The floor plate of a coolant cabinet closes its welded steel plinth, 1200 × 960 outside with 50 mm wide rails, and holds down a drip tray that carries two 147 kg pumps. Measured from the plinth's near rear corner, cross bearers 50 wide are centred at x = 400, 720 and 960; eight M10 bolts come up from below at x = 670 and 1003, y = 137, 391, 569 and 823, and each front one can see 1 kN downward when a pump is drawn forward; a 34 mm drain socket passes down at x = 130, y = 480. Folded post liners stand on the plinth and fill each corner as far as 122 along x and 56 along y, the air may be damp, and 200 plates are needed a year.

The plate has to spread pump loads into the bearers and tie the plinth together, so I weld it to the rails and the bearers. It is 3 mm S235, laser-cut, folded, and powder-coated after welding, which also covers the weld seams against damp.

It measures 1150 × 900 and so laps 20 to 25 mm onto the rails all round. All four edges turn up 16 mm, which stiffens them and gives the brake enough flange to hold. Each corner is cut away by 100 × 29, which leaves 3 mm to the post liners.

The bolt holes lie only 18 and 25 mm from a bearer's edge, so the sheet bends over a short distance. They are 12 mm for M10, because two welded assemblies meet here and their holes won't line up exactly. The drain hole is 44 mm, 5 mm clear all round the socket.

The part in CadQuery (millimetres):

```python
"""Floor."""

import cadquery as cq

DEPTH = 1200
WIDTH = 960
FRAME_T = 3
POST_W = 30
JAMB_X = 25
JAMB_Y = 56
LIP_X = 122
SILL_H = 16
BOLT_HOLE = 12  # for M10 between weldments
TRAY_OUTLET = (130, WIDTH / 2)
BOSS_X = (670, 1003)
SHORT = 108
SOCKET_D = 34
MID_Y = WIDTH / 2
LINE_Y = (MID_Y - 2 * SHORT, MID_Y + 2 * SHORT)  # the middles of the two pumps
PUMP_GAUGE = 254
SKID_Y = [y + s * PUMP_GAUGE / 2 for y in LINE_Y for s in (-1, 1)]  # two rows of bolts under each pump
ANCHORS = [(x, y) for x in BOSS_X for y in SKID_Y]


def folded(plane, along, low, high, t, length):
    """Sheet folded square along an axis into a channel, open at the top."""
    return (
        plane.polyline([
            (low, SILL_H), (low, 0), (high, 0), (high, SILL_H),
            (high - t, SILL_H), (high - t, t), (low + t, t), (low + t, SILL_H),
        ])
        .close()
        .extrude(length)
        .edges(f"|{along}").edges(">>Z[1]").fillet(t)  # inside the folds
        .edges(f"|{along}").edges("<Z").fillet(2 * t)  # outside the folds
    )


x, y = JAMB_X, POST_W
lengthwise = folded(
    cq.Workplane("YZ", origin=(LIP_X + 3, 0, 0)),
    "X", y, WIDTH - y, FRAME_T, DEPTH - 2 * (LIP_X + 3),
)
crosswise = folded(
    cq.Workplane("XZ", origin=(0, WIDTH - JAMB_Y - 3, 0)),
    "Y", x, DEPTH - x, FRAME_T, WIDTH - 2 * (JAMB_Y + 3),
)
anchor_holes = cq.Workplane("XY").pushPoints(ANCHORS).circle(BOLT_HOLE / 2).extrude(FRAME_T)
outlet = cq.Workplane("XY").center(*TRAY_OUTLET).circle((SOCKET_D + 10) / 2).extrude(FRAME_T)

result = lengthwise.union(crosswise).cut(anchor_holes).cut(outlet)
```
